At heel strike a rocking bar in a prosthetic knee squeezes a polyurethane sleeve. This piston stands between them. The datum is the lowest point of the bar's round nose at rest, on the piston's axis.

The nose has a radius of 9.5 mm, is of bare aluminium and moves 5.1 mm down the axis while it rolls through 13.8°. The sleeve is 11.2 mm outside, 4.7 mm inside and 22.5 mm long when free. It stands on a screw's flange 23.2 mm below the datum and wants 1 to 1.5 mm of preload. The screw has a guide hole, 3 mm across and 7.1 mm deep. The surrounding bore is 13.2 mm.

The force rises from 0.36 to 1.5 kN at every step. However the screw is set, the sleeve must never be shortened by more than 6.4 mm. Build 3,000 a year, two per knee.

The head has to be thin, because the sleeve needs the length. At 2 mm it leaves 1.3 mm of preload. With the sleeve's bore chamfered, as I ask below, half of 1.5 kN acts about 2.9 mm from the nose's line, which gives 2.2 N·m and 6 × 2,200 / (11.8 × 2²) = 280 MPa. With that at every step, and a nose turning in it, I choose hardened stainless 420. The part is turned and its saddle milled.

The head is 11.8 mm across and covers the sleeve's whole end. Its saddle has a radius of 10 mm, for the 9.5 mm nose, and is greased.

The 4.5 mm stem runs down through the sleeve and meets the head in a 1 mm radius. The head bends there, so it needs the radius. But the radius is 6.5 mm across at the head and the sleeve's bore only 4.7 mm, so a square-edged bore is pinched on it at every step. I therefore ask the sleeve's designer for a 1 mm chamfer at both ends of the bore. It opens the bore to 6.7 mm, which clears the radius, and the sleeve can go in either way up. The stem's shoulder stands 5.1 mm above the screw at rest and lands on it at full travel. That limits the squeeze at any setting.

A 2.9 mm tip runs on into the guide hole, 1.8 mm deep at rest and 6.9 mm at the end, and keeps the piston straight.

The part in build123d (millimetres):

```python
"""Stance piston. It presses the whole end of the bumper, squarely. The shoulder of its stem lands on the stance screw, so the bumper is squeezed no further at any setting."""

from build123d import *

FIFTH_BAR = 21
STANCE_TURN = 13.8  # of the rocking bar, which lets the knee yield 12 degrees
SEAT_DROP = 15  # along the piston's axis, from the level of the rocking bar's pivot to the mouth of the 13.2 mm bore
STANCE_SCREW_TOP = 28.4
STANCE_SCREW_LENGTH = 12.7
PISTON_D, PISTON_T, PISTON_SADDLE, PISTON_SADDLE_R, PISTON_STEM_D = 11.8, 2, 1.1, 10, 4.5  # its head covers the bumper, and its stem lands on the screw
PISTON_ROOT_R = 1  # between stem and head; it needs a 1 mm chamfer on the bumper's bore
GUIDE_D = 3
GUIDE_PLAY = 0.1
GUIDE_ENTERED = 1.8
NOSE = 7.5
NOSE_R = 9.5


def turned(*points):
    """The half section (radius, z) of a round piece."""
    return Plane.XZ * Face(Wire.make_polygon(points))


PISTON_TOP = SEAT_DROP - NOSE
STANCE_STROKE = Vector(FIFTH_BAR, NOSE - NOSE_R).rotate(Axis.Z, STANCE_TURN).Y + NOSE_R - NOSE
STANCE_BUMPER_FOOT = STANCE_SCREW_LENGTH - STANCE_SCREW_TOP
PISTON_LENGTH = PISTON_TOP - STANCE_BUMPER_FOOT + GUIDE_ENTERED
PISTON_SHOULDER = PISTON_TOP - STANCE_BUMPER_FOOT - STANCE_STROKE


def stance_piston_section():
    """From the stem's tip up to the rim of the head; z = 0 is the root of the saddle."""
    r, stem, tip = PISTON_D / 2, PISTON_STEM_D / 2, (GUIDE_D - GUIDE_PLAY) / 2
    return [(tip - 0.4, -PISTON_LENGTH), (tip, 0.4 - PISTON_LENGTH), (tip, -PISTON_SHOULDER), (stem, -PISTON_SHOULDER), (stem, -PISTON_T), (r - 0.2, -PISTON_T), (r, 0.2 - PISTON_T), (r, PISTON_SADDLE)]


with BuildPart() as piston:
    revolve(turned((0, -PISTON_LENGTH), *stance_piston_section(), (0, PISTON_SADDLE)), Axis.Z)
    under_head = piston.edges().filter_by(GeomType.CIRCLE).filter_by_position(Axis.Z, -PISTON_T - 0.01, 0.01 - PISTON_T)
    fillet(under_head.sort_by(SortBy.RADIUS)[0], PISTON_ROOT_R)
    with Locations((0, 0, PISTON_SADDLE_R)):
        Cylinder(PISTON_SADDLE_R, 2 * PISTON_D, rotation=(0, 90, 0), mode=Mode.SUBTRACT)

result = piston.part
```
